Each rotor motor of a small drone stands in an open plastic pod. This part closes the pod, keeps the motor from climbing out and lets heat escape: about 0.8 W in hover. Datum: rotor axis, with z = 0 at the pod's rim.

The pod is 9.8 mm outside. Three lugs at 60, 180 and 300 degrees, 2.4 mm wide, stand out to a radius of 5.5 mm; they are ramped above and flat below at z -4.6. Spokes leave the pod at 0, 120 and 240 degrees. The motor is 7 mm across with its front face at z 3.0, and a 2.5 mm nose rises 0.5 mm above that. The propeller's hub turns from z 4.8 upward. Thrust pulls with 0.26 N; crashes pull harder. It goes on by hand without tools. Each aircraft has four: 800,000 a year.

With 800,000 to fit by hand, a snap beats screws or glue, so I mould the cap in ABS with three loops that drop over the pod's lugs.

The loops hang between the spokes. Each is about 0.9 to 1 mm thick with a 2.8 mm window for the 2.4 mm lug. The bar rides down the ramp and snaps under the flat, which overlaps it by about 0.3 mm. The loops lean outward about 3 degrees, which lets the mould halves shut in their windows.

The top is 1.2 mm thick and lies 0.05 mm over the motor's face. With 0.2 mm of play under the lugs, the motor can climb 0.25 mm at most. The cap ends at z 4.25, leaving 0.55 mm to the turning hub. A 3 mm hole clears the motor's nose. Three vent windows, 2.2 mm wide, sit between the loops, so they let heat out without weakening the loops' roots.

The part in CadQuery (millimetres):

```python
"""Motor cap, on the rotor's axis. Heights are the aircraft's: the pod's rim, z = 0 in the brief, is at z 17.2 here."""

import cadquery as cq

DRAFT = 0.6
SKIN = 0.9  # a loop's thickness at its bar: the thinnest that ABS fills
POD_R = 4.9
POD_TOP = 17.2
MOTOR_D = 7
MOTOR_Z = 20.2
LUG_ANGLES = (60, 180, 300)
LOOP_Z = 11.2
LOOP_W = 5.2
LOOP_BAR = 1.2
CAP_WINDOW_W = 2.2
LOOP_R = (5.25, POD_R + 0.03)  # inside a loop, at its bar and at its root: it leans 3 degrees


def turned(points):
    return cq.Workplane("XZ").polyline(points).close().revolve(360, (0, 0, 0), (0, 1, 0))


def cap_room():
    room = turned([(0, POD_TOP - 1), (MOTOR_D / 2 + 0.4, POD_TOP - 1), (MOTOR_D / 2 + 0.05, MOTOR_Z + 0.05), (0, MOTOR_Z + 0.05)])
    return room.faces(">Z").edges().fillet(0.4)


top, (bar, root) = MOTOR_Z + 0.05 + LOOP_BAR, LOOP_R

loops = (
    turned([(bar, LOOP_Z), (bar + SKIN, LOOP_Z), (root + 1, MOTOR_Z - 0.9), (4, MOTOR_Z - 0.9), (4, POD_TOP), (root, POD_TOP)])
    .faces(">Z")
    .edges(cq.selectors.RadiusNthSelector(-1))
    .fillet(0.6)
)
lugs = (
    cq.Workplane("XY", origin=(0, 0, LOOP_Z))
    .polarArray(POD_R, LUG_ANGLES[0], 360, 3)
    .rect(4, LOOP_W + 0.1)
    .extrude(10, taper=DRAFT)
)
openings = (
    cq.Workplane("XY", origin=(0, 0, LOOP_Z + LOOP_BAR))
    .polarArray(POD_R, LUG_ANGLES[0], 360, 3)
    .rect(4, LOOP_W - 2 * LOOP_BAR)
    .extrude(10, taper=-DRAFT)
)
windows = (
    cq.Workplane("XY", origin=(0, 0, MOTOR_Z - 1.4))
    .polarArray(4.3, 0, 360, 3)
    .rect(3, CAP_WINDOW_W)
    .extrude(4)
    .edges("|Z")
    .fillet(0.4)
)

cap = (
    loops.intersect(lugs)
    .cut(openings)
    .union(turned([(1.5, POD_TOP), (POD_R, POD_TOP), (POD_R - 0.05, top - 0.8), (POD_R - 0.75, top), (1.5, top)]))
    .cut(cap_room())
    .cut(windows)
)

result = cap
```
